- Right-hand hinge post and rear foot of a table grill, 60,000 a year.
- Datum: table, below the middle of the plate's rear edge; right +x, front −y, up +z.
- Base shell: floor underside z 36.5, M4 threads above it at (128.5, −26) and (128.5, −44). The shell's side leans out 10° from x 152.9 at the floor to x 157 at z 59.5. Plate edge x 162.
- Lid journal: 11 mm, at y 6, z 52.5 when shut, reaching x 179; rises 36 mm. Lid's side face x 172.
- Lid lug: y −25 to −33, z 53.5 to 56.5 when shut, cheek behind it at x 168.5. It must stop after 30 mm of rise, and rest on something when the lid is raised 36 mm.
- Lid heel: 10 mm thick at its end; upright, its front face is y 8, down to z 20.5. It must be stopped there, and freed for folding back when the lid is raised 36 mm. Folded back at that height, its top face is z 86.5, forward to y −26, and must be stopped there too.
- 50 N on each stop.
- 12 x 1.5 mm pad at (164, 10). A separate cap closes the outside from x 176.5. Two 3.5 mm tapping screws hold it, put in from the lid's side at y −48, z 60.5 and y 8, z 12.5.

Guide, stops and foot all lie in side view, so I mould the tower along x in PA6-GF30 and get them from one pair of tool halves, with two slides for the rest.

The inner wall at x 172.5 is 2.5 mm thick. Its slot is 47 mm long and 11.6 mm wide, which gives the journal its 36 mm and 0.3 mm of play each side.

A ledge stands 3.3 mm out from the wall, between z 86.5 and 89.5. The lug meets its underside after 30 mm and lies on its top at 36 mm, between two raised ends that keep it from sliding off. They overlap by 2.8 x 8 mm, so 50 N presses with 2.2 MPa. Folded back, the heel's end meets the underside over 2.8 x 5 mm, which makes 3.6 MPa.

Below, a block reaches in under the shell. Its rear nose at y 8 stops the heel over 11 mm of height, up to z 31.5. The heel's rear corner swings 34.2 mm from the journal's centre, so it passes over the nose after 13.2 mm of lift, well within the 36 mm. A ribbed shoe, 34 mm wide with a 3 mm floor, takes the two M4 screws. The sole runs to the back edge, y 17, to set the pad far back against tipping.

The part in FreeCAD (millimetres):

```python
"""Right tower."""

import FreeCAD as App
import Part
from FreeCAD import Vector
from math import radians, sqrt, tan

RIM_Z = 67.5
WALL, DRAFT = 2.3, 1  # mouldings
TAPPING_CLEAR = 3.9
M4_CLEAR = 4.5
PAD_D = 12
PAD_H = 1.5
PLATE_W = 324
SHELL_INSET = 5
SHELL_SLOPE = 10
SHELL_TOP, SHELL_Z = -8, -31
FRAME_X = 138.5
TAB_STEP = 10
SCREW_X = FRAME_X - TAB_STEP
HINGE_SCREWS = (-26, -44)
PIVOT_Y, PIVOT_DROP = 6, 15
PIVOT_Z = RIM_Z - PIVOT_DROP
LIFT = 36  # at the top of the slots, the lugs pass over the ledges
JOURNAL_D = 11
PLAY = 0.3
CHEEK_X = 165.5
CHEEK_OUT = 168.5
TOWER_X = 172.5
SEAM_X = 176.5
LEDGE_UNDER, LEDGE_TOP = 86.5, 89.5
HUB_R = 19
HEEL_L = 32
HEEL_OFFSET = LEDGE_UNDER - PIVOT_Z - LIFT
LEAN = (TOWER_X - CHEEK_X) * tan(radians(DRAFT))  # what draft takes between the lid's stops and the tower's
TOWER_BACK, TOWER_FOOT, BLOCK_TOP, BLOCK_X = 17, 2, 55.5, 142
TOWER_CROWN, TOWER_FRONT = [(TOWER_BACK, 94.5), (-16, 105.5), (-50, 110)], [(-73.5, BLOCK_TOP), (-67, TOWER_FOOT)]
CAP_SCREWS = [(-48, 60.5), (8, 12.5)]
TOWER_PAD = (164, 10)
SHOE_X, SHOE_T, SHOE_W, SHOE_H = 120, 3, 34, 11


def wall_inset(z):
    """How far the shell's outside lies within the plate's outline at height z from the plate's rim."""
    return SHELL_INSET + (SHELL_TOP - z) * tan(radians(SHELL_SLOPE))


def polygon(points):
    """A closed outline through the points."""
    return Part.makePolygon(points + points[:1])


def side_polygon(x, points):
    """A closed outline through (y, z) points in the plane at x."""
    return polygon([Vector(x, y, z) for y, z in points])


def narrowed(outline, distance):
    """Offset an outline inwards with sharp corners."""
    return outline.makeOffset2D(-distance, join=2).Wires[0]


def drafted(outline, path):
    """Extrude an outline along a vector normal to its plane, narrowing by the draft with sharp corners."""
    end = narrowed(outline, path.Length * tan(radians(DRAFT)))
    end.translate(path)
    return Part.makeLoft([outline, end], True, True)


def shoe(root):
    """The ribbed tongue by which the tower is screwed to the threads above the shell's floor. Its z is from the plate's rim, RIM_Z above the table."""
    middle = sum(HINGE_SCREWS) / 2
    body = drafted(
        polygon([
            Vector(SHOE_X, middle + SHOE_W / 2 - 0.5, SHELL_Z),
            Vector(SHOE_X, middle - SHOE_W / 2 + 0.5, SHELL_Z),
            Vector(root, middle - SHOE_W / 2, SHELL_Z),
            Vector(root, middle + SHOE_W / 2, SHELL_Z),
        ]),
        Vector(0, 0, -SHOE_H),
    )
    length, pitch = BLOCK_X - SHOE_X - 3, SHOE_W / 2 - 1.5
    pocket_x = SHOE_X + WALL + length / 2
    bottom = SHELL_Z - SHOE_H
    corner_r = 2
    dx, dy = length / 2 - corner_r, (pitch - WALL) / 2 - corner_r
    for y in (middle - pitch / 2, middle + pitch / 2):
        core = polygon([
            Vector(pocket_x - dx, y - dy, bottom),
            Vector(pocket_x + dx, y - dy, bottom),
            Vector(pocket_x + dx, y + dy, bottom),
            Vector(pocket_x - dx, y + dy, bottom),
        ])
        pocket = core.makeOffset2D(corner_r).Wires[0]
        body = body.cut(drafted(pocket, Vector(0, 0, SHOE_H - SHOE_T)))
    for y in HINGE_SCREWS:
        body = body.cut(Part.makeCylinder(M4_CLEAR / 2, SHOE_H, Vector(SCREW_X, y, bottom)))
    return body


def tower_outline(x, inset=0):
    back_top, crown, front_top = [Vector(x, y, z) for y, z in TOWER_CROWN]
    front, front_foot = [Vector(x, y, z) for y, z in TOWER_FRONT]
    r = 8
    along_y = Vector(0, 1, 0)

    # Rounding between the crown and the back
    circle = Part.Circle(back_top, crown, front_top)
    centre, radius = circle.Center, circle.Radius
    y = TOWER_BACK - r
    upper = Vector(x, y, centre.z + sqrt((radius - r) ** 2 - (y - centre.y) ** 2))
    outward = (upper - centre).normalize()
    crown_start = centre + outward * radius
    upper_middle = upper + (outward + along_y).normalize() * r
    upper_end = upper + along_y * r

    # Rounding between the back and the foot
    lower = Vector(x, y, TOWER_FOOT + r)
    foot_end = lower + Vector(0, 0, -r)
    lower_middle = lower + Vector(0, 1, -1).normalize() * r
    lower_end = lower + along_y * r

    wire = Part.Wire([
        Part.Arc(crown_start, crown, front_top).toShape(),
        Part.Arc(front_top, front, front_foot).toShape(),
        Part.LineSegment(front_foot, foot_end).toShape(),
        Part.Arc(foot_end, lower_middle, lower_end).toShape(),
        Part.LineSegment(lower_end, upper_end).toShape(),
        Part.Arc(upper_end, upper_middle, crown_start).toShape(),
    ])
    if inset:
        wire = narrowed(wire, inset)
    return wire


def tower_block(skin=0):
    """The block that reaches in under the shell. The nose on its back is the stop for the upright lid."""
    back, low = PIVOT_Y - HEEL_OFFSET + LEAN, PIVOT_Z - HUB_R - 2
    wall_x = PLATE_W / 2 + 0.2 + skin
    x = TOWER_X + 1.5 * skin
    side = side_polygon(x, [
        (-90, 0), (2, 0), (2, 16), (back, PIVOT_Z - HEEL_L), (back, low),
        (-8, low), (-38, BLOCK_TOP), (-90, BLOCK_TOP),
    ])
    if skin:
        side = narrowed(side, skin)
    path = Vector(-34, 0, 0)
    block = drafted(side, path).common(drafted(tower_outline(x, 0.3 + skin), path))
    shell = polygon([
        Vector(px, -100, pz)
        for px, pz in [
            (SHOE_X, 0), (BLOCK_X + 3.5 + skin, 0), (BLOCK_X + skin, RIM_Z + SHELL_Z - 1.1 * skin),
            (wall_x - wall_inset(SHELL_Z), RIM_Z + SHELL_Z - skin), (wall_x - wall_inset(0), RIM_Z),
            (SHOE_X, RIM_Z),
        ]
    ])
    return block.cut(Part.Face(shell).extrude(Vector(0, 200, 0)))


def pivot_slot():
    """The upright slot in which the lid's journal turns and rises."""
    r = JOURNAL_D / 2 + PLAY
    low, high = PIVOT_Z + PLAY, PIVOT_Z + LIFT - PLAY
    a, b = Vector(SEAM_X, PIVOT_Y + r, low), Vector(SEAM_X, PIVOT_Y + r, high)
    c, d = Vector(SEAM_X, PIVOT_Y - r, high), Vector(SEAM_X, PIVOT_Y - r, low)
    wire = Part.Wire([
        Part.LineSegment(a, b).toShape(),
        Part.Arc(b, Vector(SEAM_X, PIVOT_Y, high + r), c).toShape(),
        Part.LineSegment(c, d).toShape(),
        Part.Arc(d, Vector(SEAM_X, PIVOT_Y, low - r), a).toShape(),
    ])
    return Part.Face(wire).extrude(Vector(TOWER_X - SEAM_X, 0, 0))


def make_right_tower():
    top, under = LEDGE_TOP + LEAN, LEDGE_UNDER - LEAN
    tower = drafted(tower_outline(SEAM_X), Vector(TOWER_X - SEAM_X, 0, 0))
    tower = tower.fuse(tower_block())
    tower = tower.fuse(shoe(BLOCK_X + 2.5).translated(Vector(0, 0, RIM_Z)))
    # The sole runs on to the back edge and carries the pad
    sole_z = PAD_H - 0.2
    sole = side_polygon(SEAM_X, [
        (TOWER_BACK - 18, sole_z), (TOWER_BACK, sole_z),
        (TOWER_BACK, sole_z + 3.6), (TOWER_BACK - 18, sole_z + 3.6),
    ])
    tower = tower.fuse(drafted(sole, Vector(TOWER_PAD[0] - PAD_D / 2 - 1 - SEAM_X, 0, 0)))
    # The raised lid's lug lies on this ledge, the floating lid's rises under it; folded back, its heel stops under it.
    ledge = side_polygon(TOWER_X, [
        (-21, under), (-21, top + 2), (-23, top + 2), (-24, top), (-34, top),
        (-39.5, top + 3.5), (-39.5, top + 6), (-42.5, top + 6), (-42.5, top + 2), (-35, under),
    ])
    tower = tower.fuse(drafted(ledge, Vector(CHEEK_OUT + 0.7 - TOWER_X, 0, 0)))
    tower = tower.cut(drafted(tower_outline(SEAM_X, WALL), Vector(TOWER_X + 2.5 - SEAM_X, 0, 0)))
    tower = tower.cut(tower_block(WALL))
    tower = tower.cut(pivot_slot())
    for y, z in CAP_SCREWS:
        tower = tower.cut(
            Part.makeCylinder(TAPPING_CLEAR / 2, SEAM_X - TOWER_X, Vector(TOWER_X, y, z), Vector(1, 0, 0))
        )
    return tower.removeSplitter()


result = make_right_tower()
Part.show(result)
```
